In a low-pressure gas regulator, a spring above the diaphragm sets the outlet pressure. This piece loads that spring and is set once at the works. Heights are from the spring's upper end at the middle setting, up positive.

- It turns in an M24 × 1 tapped bore, at least one turn each way.
- The spring is 8.4 mm outside and 7.3 mm inside, must stay centred, and pushes up with about 4 N.
- A pin on the axis, 2.4 to 2.6 mm thick, slides up and down by 3.8 mm. It needs sideways guidance between −4 and −2 mm and must pass freely above that.
- A conical cup below rises to −2.8 mm at 11 mm radius, and to −6.1 mm near the axis.
- A lid lies at +3.1 mm.
- Air must pass through the piece.
- −20 to +50 °C, traces of LPG.
- 300,000 a year.

The load is only 4 N, but a pin has to slide in the piece for years, so I choose acetal. It is injection moulded and the M24 × 1 thread is then turned on its 3 mm rim.

The spring bears on a 1.6 mm web. A 7 mm hub reaches down inside the spring's 7.3 mm bore and centres it. The hub's floor, 1.5 mm thick with a 2.8 mm hole, guides the pin; above it a 4 mm well leaves the pin free, so only a short length can rub.

The rim hangs 1.4 mm below the web. One turn in, that is −2.4 mm, still 0.4 mm above the cup.

Two 2 mm holes at 7.7 mm radius take a pin spanner and let air through.

The part in CadQuery (millimetres):

```python
"""Adjuster. Z points up from its top face; the brief's zero, the spring's upper end, is the web's underside at z = -1.6."""

import cadquery as cq

PILOT_HOLE = 2.8
ADJUSTER_D = 24
ADJUSTER_H = 3
ADJUSTER_WEB = 1.6
ADJUSTER_L, HUB_R, HUB_WALL, KEY_HOLE, KEY_R = 5.5, 3.5, 1.5, 2, 7.7

d = ADJUSTER_D

rim_r, well_r, floor = ADJUSTER_D / 2 - 2.5, HUB_R - HUB_WALL, HUB_WALL - ADJUSTER_L
adjuster = (
    cq.Workplane("XZ")
    .polyline([
        (well_r, 0),
        (d / 2, 0),
        (d / 2, 0.5 - ADJUSTER_H),
        (d / 2 - 0.5, -ADJUSTER_H),
        (rim_r + 0.1, -ADJUSTER_H),
        (rim_r, -ADJUSTER_WEB),
        (HUB_R, -ADJUSTER_WEB),
        (HUB_R - 0.05, -ADJUSTER_L),
        (PILOT_HOLE / 2, -ADJUSTER_L),
        (PILOT_HOLE / 2, floor),
        (well_r - 0.05, floor),
    ])
    .close()
    .revolve(360, (0, 0, 0), (0, 1, 0))
    # the inner corners of the rim and of the well
    .edges("%CIRCLE")
    .filter(lambda e: min(abs(e.radius() - r) for r in (rim_r, well_r - 0.05)) < 0.01)
    .fillet(0.4)
    # for a pin spanner; they also let air through the piece
    .faces(">Z")
    .workplane(origin=(0, 0, 0))
    .polarArray(KEY_R, 0, 360, 2)
    .hole(KEY_HOLE)
)

result = adjuster
```
